A screw valve is wanted that sets how fast trapped air leaves an air cylinder's end cushion, adjusted with a 2.5 mm hexagon key over three turns. Its hole, measured down from the port face, is 7 mm wide from 4 to 9.5 mm, tapped M5 x 0.5 from 10 to 16.1 mm, then 4.5 mm wide, and ends at a 2.5 mm valve seat whose edge lies 19.6 mm deep; a 2 mm drilling brings the air in from the side at 16.8 mm. A fixed retainer closes the hole at 4 mm, but for a hexagon 3.05 mm across flats that lets the key through, and must stop the valve from leaving it, while an O-ring of 4.5 x 1.5 mm seals against 10 bar and more. Make 6,000 a year, for -10 to 60 °C.

Three turns of a 0.5 mm pitch give 1.5 mm of lift, and the whole length follows from that: 16 mm, so that the cone shuts on the seat exactly 1.5 mm below the retainer.

The cone has 15° a side and runs from a 3 mm stem to a 1.5 mm tip. Fully open it frees about 2.6 mm², less than the 3.1 mm² of the drilling, so the needle governs the flow over its whole range. The 3 mm stem leaves room for air in the 4.5 mm hole.

The 6.9 mm head is 3.8 mm long and carries the O-ring, which stays within the 7 mm bore at both ends of the lift. A neck behind the head lets the threading tool run out.

I turn it from C360 brass: cone, thread and groove in one chucking, so that they are concentric. Then the head is drilled and the hexagon broached 2.2 mm deep.

The part in build123d (millimetres):

```python
"""Cushion needle: z = 0 on top of its head, tip toward -z. Fully open, the head's top lies 4 mm below the port face."""

from math import radians, tan
from build123d import *

EDGE = 0.3
LEAD = 0.5
DRILL_POINT = 118
RETAINER_LENGTH = 4
NEEDLE_BORE = 7
NEEDLE_THREAD = 5
NEEDLE_PITCH = 0.5
NEEDLE_DRILL_DEPTH = 19
SEAT_D = 2.5
NEEDLE_HEAD_D, NEEDLE_HEAD = NEEDLE_BORE - 0.1, 3.8
NEEDLE_RING_ROOT = 4.6
NEEDLE_RING_WIDTH = 2
NEEDLE_NECK_D, NEEDLE_NECK, NEEDLE_THREAD_END = 4.3, 1.1, 9.8
STEM_D, TIP_D, TIP_ANGLE = 3, 1.5, 15
KEY_AF, KEY_DEPTH, KEY_DRILL, KEY_DRILL_DEPTH = 2.55, 2.2, 2.5, 2.7  # for a 2.5 mm key
NEEDLE_TURNS = 3
NEEDLE_LIFT = NEEDLE_TURNS * NEEDLE_PITCH


def point_length(d, angle=DRILL_POINT):
    """Height of the cone that a drill of this diameter leaves."""
    return d / 2 / tan(radians(angle / 2))


def taper_length(large_d, small_d, half_angle):
    return (large_d - small_d) / 2 / tan(radians(half_angle))


SEAT_DEPTH = NEEDLE_DRILL_DEPTH + point_length(NEEDLE_THREAD - NEEDLE_PITCH - SEAT_D)
STEM_END = SEAT_DEPTH - RETAINER_LENGTH - NEEDLE_LIFT - taper_length(STEM_D, SEAT_D, TIP_ANGLE)
NEEDLE_LENGTH = STEM_END + taper_length(STEM_D, TIP_D, TIP_ANGLE)


def half_section(*points):
    """A round piece's half section through (diameter, z) points, to be revolved about z."""
    with BuildSketch(Plane.XZ) as section:
        with BuildLine():
            Polyline(*[(d / 2, z) for d, z in points], close=True)
        make_face()
    return section.sketch


def groove(inner_d, outer_d, start, width):
    return half_section((inner_d, start), (outer_d, start), (outer_d, start + width), (inner_d, start + width))


def drilling(*steps, point=DRILL_POINT):
    """The half section of a stepped hole from z = 0 down: (diameter, depth) for each step, ending in a drill's point."""
    points, top = [(0, 0)], 0
    for d, depth in steps:
        points += [(d, -top), (d, -depth)]
        top = depth
    return half_section(*points, (0, -top - point_length(steps[-1][0], point)))


def needle_profile():
    root = NEEDLE_THREAD - 2 * LEAD
    return [(TIP_D, -NEEDLE_LENGTH), (STEM_D, -STEM_END), (STEM_D, -NEEDLE_THREAD_END), (root, -NEEDLE_THREAD_END), (NEEDLE_THREAD, LEAD - NEEDLE_THREAD_END),
            (NEEDLE_THREAD, -NEEDLE_HEAD), (NEEDLE_HEAD_D - 2 * EDGE, -NEEDLE_HEAD), (NEEDLE_HEAD_D, EDGE - NEEDLE_HEAD), (NEEDLE_HEAD_D, 0)]


with BuildPart() as needle:
    revolve(half_section((0, -NEEDLE_LENGTH), *needle_profile(), (0, 0)))
    chamfer(needle.edges().group_by(Axis.Z)[-1], EDGE)
    revolve(groove(NEEDLE_NECK_D, NEEDLE_BORE, -NEEDLE_HEAD - NEEDLE_NECK, NEEDLE_NECK), mode=Mode.SUBTRACT)
    revolve(groove(NEEDLE_RING_ROOT, NEEDLE_BORE, -(NEEDLE_HEAD + NEEDLE_RING_WIDTH) / 2, NEEDLE_RING_WIDTH), mode=Mode.SUBTRACT)
    revolve(drilling((KEY_DRILL, KEY_DRILL_DEPTH)), mode=Mode.SUBTRACT)
    with BuildSketch():
        RegularPolygon(KEY_AF / 2, 6, major_radius=False)
    extrude(amount=-KEY_DEPTH, mode=Mode.SUBTRACT)

result = needle.part
```
